Each battery pack of a survey drone has a power plug that floats behind the wall of its case, so that it can find the contact in the aircraft. Design what sits between plug and wall: it presses the plug back against two rails of the case, and gives way sideways when the pack goes home.

- The plug's flange is 20 x 44 mm. It lies parallel to the wall, 1.4 mm behind it. The two rails stand right behind the flange, and take the push of the contact.
- The wall has a window of 8 x 32 mm, in line with the flange's middle.
- A contact tongue of 4 x 28 mm comes through the window into the plug.
- The plug may shift 0.8 mm in any direction along the wall, and must not be held back.
- Dust and damp should not pass between flange and wall.
- -20 to 50 °C; 200 a year.

A part that seals, presses and yields sideways in a 1.4 mm gap is best made of closed-cell foam. I take 2 mm sheet, which the gap squeezes by 30 %. That keeps it in touch with flange and wall, and leaves it soft enough for the plug to shift.

The outline is the flange's own, 20 x 44 mm, with corners of 1 mm. The opening matches the window, 8 x 32 mm, so a band 6 mm wide remains all round. The tongue has 2 mm of room on each side, and keeps it when the plug shifts, as the cushion goes along.

Laser cutting needs no tool for so plain a frame. The cushion is stuck to the flange only, so that it travels with the plug and cannot fall into the pack during assembly.

The model, in OpenSCAD:

```openscad
// Plug cushion.

$fn = 96;

PLUG_FLANGE = [20, 44, 1.5];
PLUG_WINDOW = [8, 32];
PLUG_FOAM_T = 2;
eps = 0.01;

module pad(size, radius) {
    offset(r = radius)
        square([size[0] - 2 * radius, size[1] - 2 * radius], center = true);
}

outside = [PLUG_FLANGE[0], PLUG_FLANGE[1]];
inside = PLUG_WINDOW;
thickness = PLUG_FOAM_T;

difference() {
    linear_extrude(height = thickness)
        pad(outside, 1);
    translate([0, 0, -eps])
        linear_extrude(height = thickness + 2 * eps)
            square(inside, center = true);
}
```
